A microscope slide, 76 × 26 mm, lies between two parallel bars and is held at its four corners; this part holds one corner. Users set it along the bar by hand, without tools. Let the bar's top be z = 0 and its centre line x = 0: the bar is 4 × 4 mm, and the slide lies toward -x with its long edge at x = -22. Its short edge, or a 1.2 mm soft pad before it, bears at 8.5 mm toward -y from the part's middle. The pads press with about 3 N at each corner. Light comes from below, so little of the glass may be covered. The slide must drop in from above and lie flat. Eighty a year, handled daily in room air.

The slide needs support from below and stops on two sides, and the bar needs a quick clamp. A ledge reaches 2.8 mm under the glass, 1.5 mm thick, with 1.5 mm steps at the side and the end. The side step stands 0.1 mm off the slide's edge. The corner between the steps is relieved, because a cutter's radius there would hold the slide's square corner off.

The bar enters a mouth that is open on the outer side, 4.2 mm high for the 4 mm bar. An M3 thumb screw through the top presses on the bar and pulls the 3 mm lower lip against its underside. The thread has 3 mm of metal, six turns, which is enough for finger force.

The jaw is milled from 6061-T6, tumbled so that no edge scratches fingers or glass, and anodised. At 80 a year a mould would not pay. The lobe's free corner has a 9 mm round.

CAD program (OpenSCAD, mm):

```openscad
// Left jaw. Clips on a side bar, whose top lies at z = 0; the lobe points to -x, and its round corner to hand * y.

$fn = 96;
eps = 0.01;

M3 = 3;
FINE_R = 1.3;
POCKET_PLAY = 0.1;
HOLDER_X = 38.5;
BAR_X = 35;
BAR_W = 4;
BAR_H = 4;
JAW_L = 20;
JAW_BLOCK = 7;
JAW_LOBE = 18;
JAW_LOBE_R = 9;
JAW_TOP = 3.2;
JAW_LOW = 7;
JAW_Y = [-151, -91];
// for an ISO 8037 microscope slide, 76 x 26
SLIDE_L = 76;
SLIDE_W = 26;
SLIDE_PLAY = 0.1;
LEDGE_W = 2.9;
LEDGE_T = 1.5;
STEP_H = 1.5;
// silicone pads in the front jaws press the slide against the rear ones with 6 N
GRIP_PAD_T = 1.2;
GRIP_SQUEEZE = 0.2;

SIDE_STEP_X = SLIDE_W / 2 + SLIDE_PLAY - BAR_X;
END_STEP_Y = (JAW_Y[1] - JAW_Y[0] - SLIDE_L - GRIP_PAD_T + GRIP_SQUEEZE) / 2;
hand = 1;

out = HOLDER_X - BAR_X;
half = JAW_L / 2;
edge = SIDE_STEP_X;

// A rectangle between its edges.
module span(x0, x1, y0, y1, r = 0) {
    if (r > 0)
        offset(r = r) span(x0 + r, x1 - r, y0 + r, y1 - r);
    else
        translate([x0, y0]) square([x1 - x0, y1 - y0]);
}

// A rectangle between its edges, with a round corner at (x0, y1).
module round_corner_span(x0, x1, y0, y1, r) {
    hull() {
        span(x0, x1, y0, y1 - r);
        span(x0 + r, x1, y0, y1);
        translate([x0 + r, y1 - r]) circle(r);
    }
}

module jaw() {
    difference() {
        union() {
            // lobe
            translate([0, 0, -JAW_LOW])
                linear_extrude(JAW_LOW)
                    round_corner_span(-JAW_LOBE, out, -half, half, JAW_LOBE_R);

            // block over the bar
            translate([0, 0, -JAW_LOW])
                linear_extrude(JAW_LOW + JAW_TOP)
                    span(-JAW_BLOCK, out, -half, half);

            // the slide lies on this ledge
            translate([0, 0, -JAW_LOW])
                linear_extrude(LEDGE_T)
                    round_corner_span(edge - LEDGE_W, -JAW_LOBE + eps, -half, half - JAW_LOBE_R, LEDGE_W - 0.5);

            // and its corner against a side step and an end step
            translate([0, 0, -JAW_LOW])
                linear_extrude(LEDGE_T + STEP_H)
                    difference() {
                        union() {
                            span(edge, -JAW_LOBE + eps, -half, half - JAW_LOBE_R);
                            span(edge - LEDGE_W, edge + eps, -half, END_STEP_Y);
                        }
                        span(edge - FINE_R, edge + 2 * FINE_R,
                             END_STEP_Y, END_STEP_Y + 2 * FINE_R + POCKET_PLAY, FINE_R);
                    }
        }

        // mouth for the bar
        translate([0, 0, -BAR_H])
            linear_extrude(BAR_H + 0.2)
                span(-BAR_W / 2, out + eps, -half - eps, half + eps);

        // screw hole
        cylinder(d = M3, h = JAW_TOP + eps);
    }
}

if (hand < 0)
    mirror([0, 1, 0]) jaw();
else
    jaw();
```
